The two front legs of our range show below the kick plate, and each needs a tapered, gold-coloured cover: 6,000 a year. Take the floor under the foot's centre as datum.

The foot is 40 mm across and 7 mm high, with a nut and stud above it. The leg is 60 mm wide and 60 mm deep, starts 22 mm above the floor, and has lips at its top that reach 54 mm to each side. The range's underside is 71 mm up, with 3.2 mm pilot holes for tapping screws 84 mm to the left and right of the centre. The kick plate's lower flange ends 54 mm ahead of the centre, with its underside 70 mm up.

The cover carries nothing but gets kicked and mopped. It must come off forwards with the range in place, because the foot is levelled behind it.

The cover is an open-backed box folded from 1 mm stainless 430, then plated with nickel and brass under a clear lacquer. Stainless keeps a scratch from rusting when the floor is mopped.

It tapers from 146 mm wide at the top to 134 mm at the foot, and the top clears the leg's lips. Front and sides all fold up from the floor plate, so no weld shows. Two 20 mm lips lie against the range's underside and have 4.6 mm holes for the screws.

The floor plate has a slot 46 mm wide, open to the rear, which leaves 3 mm round the foot. Its underside is 6 mm above the floor. With the screws out, the cover drops 2 mm, passes under the kick plate's flange and slides forward past the foot. The front face is 50 mm ahead of the centre, 4 mm behind that flange.

The part in CadQuery (millimetres):

```python
"""Leg cover."""

import math

import cadquery as cq

T = 1  # sheet, bent to an inside radius of one thickness
SKIRT = 70
COVER_TOP, COVER_FOOT, COVER_Z, COVER_DEPTH = 146, 134, 6, 96
FOOT_D = 40
CLEAR = 4.6
BOTH = (-1, 1)

top, foot, y = COVER_TOP / 2, COVER_FOOT / 2, COVER_DEPTH / 2
lean = (top - foot) / (SKIRT - COVER_Z)
inset = T * (math.hypot(1, lean) - lean)  # from a bend's lower corner to its upper one, along x

# Channel with a flange on each side
half = [
    (foot, COVER_Z),
    (top, SKIRT),
    (top + 20, SKIRT),
    (top + 20, SKIRT + T),
    (top - inset, SKIRT + T),
    (foot - inset, COVER_Z + T),
]
channel = (
    cq.Workplane("XZ")
    .polyline(half + [(-x, z) for x, z in reversed(half)])
    .close()
    .extrude(y, both=True)
)
bends = [
    (foot, COVER_Z, 2 * T),
    (foot - inset, COVER_Z + T, T),
    (top, SKIRT, T),
    (top - inset, SKIRT + T, 2 * T),
]
for s in BOTH:
    for x, z, radius in bends:
        channel = channel.edges(cq.selectors.NearestToPointSelector((s * x, 0, z))).fillet(radius)

# Bottom strip, bent up in front
front = -y - 2 * T
strip = (
    cq.Workplane("YZ")
    .polyline([
        (front, COVER_Z + 4),
        (front, COVER_Z),
        (0, COVER_Z),
        (0, COVER_Z + T),
        (front + T, COVER_Z + T),
        (front + T, COVER_Z + 4),
    ])
    .close()
    .extrude(foot - 2 * T, both=True)
    .edges(cq.selectors.NearestToPointSelector((0, front, COVER_Z)))
    .fillet(2 * T)
    .edges(cq.selectors.NearestToPointSelector((0, front + T, COVER_Z + T)))
    .fillet(T)
)

# Front plate
plate = (
    cq.Workplane("XZ", origin=(0, -y - T, 0))
    .polyline([(-foot, COVER_Z + 2 * T), (foot, COVER_Z + 2 * T), (top, SKIRT), (-top, SKIRT)])
    .close()
    .extrude(T)
)

opening = (
    cq.Workplane("XY", origin=(0, y, COVER_Z))
    .slot2D(COVER_DEPTH + FOOT_D + 6, FOOT_D + 6, 90)
    .extrude(4, both=True)
)
holes = (
    cq.Workplane("XY", origin=(0, 0, SKIRT))
    .pushPoints([(s * (top + 11), 0) for s in BOTH])
    .circle(CLEAR / 2)
    .extrude(6, both=True)
)

cover = (
    channel.union(strip)
    .union(plate)
    .cut(opening)  # it slides off past the foot
    .cut(holes)
)

result = cover
```
